An operator steers a hoist by sliding this grip up and down with one gloved hand, at up to 15 N. It covers an aluminium sleeve 28 mm in diameter. From the sleeve's lower end, 147 mm are free up to a 34 mm collar. At mid-stroke the handle's housing surrounds the grip with a 43 mm hole at 131 to 137.5 mm, and a steel swivel 50 mm across begins 11 mm below the sleeve's end. Sleeve and grip travel 10 mm each way together. Hands bring grease, and the chain drips oil. The grip must not creep on the sleeve; 2,000 a year.

Oil and grease rule out natural rubber, so the grip is NBR, pressed between two mould halves over a core pin. Its 27.1 mm bore stretches over the 28 mm sleeve and holds by friction along all 147 mm, without glue.

The hand pushes both ways, so the outline swells in the middle to 38 mm and narrows to about 32 to 33 mm near each end. Below, it flares to 46 mm and gives the hand a stop above the swivel. That flare ends level with the sleeve, so 1 mm is left at the lowest position.

The top 15 mm are moulded straight at 40 mm. Stretched over the sleeve, they grow to about 40.6 mm (√(40² - 27.1² + 28²)) and run in the 43 mm hole with about 1.2 mm all round. With the grip raised 10 mm they stand above the hole, and the narrower waist leaves about 4.5 mm at its lower edge. Seven rings, 0.6 mm deep, three near the top and four near the bottom, give a glove some hold. The mould parts along the grip's length, so they need no slides.

The part in FreeCAD (millimetres):

```python
"""Grip, upright along z. The sleeve's lower end, from which the brief measures, is at z = -197."""

import FreeCAD as App
import Part
from FreeCAD import Vector

SLEEVE_D = 28
GRIP_Z = (-197, -50)
GRIP_CURVE = [(20, -65), (17, -73), (16.5, -82), (18.3, -105), (19, -130), (18.3, -158), (16.5, -178), (16, -186), (19, -192), (23, -194)]  # radius, height
GRIP_RINGS = (-84, -88, -92, -166, -170, -174, -178)
STRETCH = 0.9

(top_r, _), (foot_r, _), bore = GRIP_CURVE[0], GRIP_CURVE[-1], (SLEEVE_D - STRETCH) / 2

curve_points = [Vector(r, 0, z) for r, z in GRIP_CURVE]
skin = Part.BSplineCurve()
skin.interpolate(curve_points)
outline = Part.makePolygon([
    curve_points[-1],
    Vector(foot_r, 0, GRIP_Z[0]),
    Vector(bore, 0, GRIP_Z[0]),
    Vector(bore, 0, GRIP_Z[1]),
    Vector(top_r, 0, GRIP_Z[1]),
    curve_points[0],
])
profile = Part.Face(Part.Wire([skin.toShape()] + outline.Edges))

rings = []
for z in GRIP_RINGS:
    point = skin.intersectCS(Part.Plane(Vector(0, 0, z), Vector(0, 0, 1)))[0][0]
    circle = Part.Circle(Vector(point.X + 0.4, 0, z), Vector(0, 1, 0), 1)
    rings.append(Part.Face(Part.Wire(circle.toShape())))
profile = profile.cut(rings).Faces[0]

grip = Part.makeSolid(profile.revolve(Vector(0, 0, 0), Vector(0, 0, 1), 360))

result = grip
Part.show(result)
```
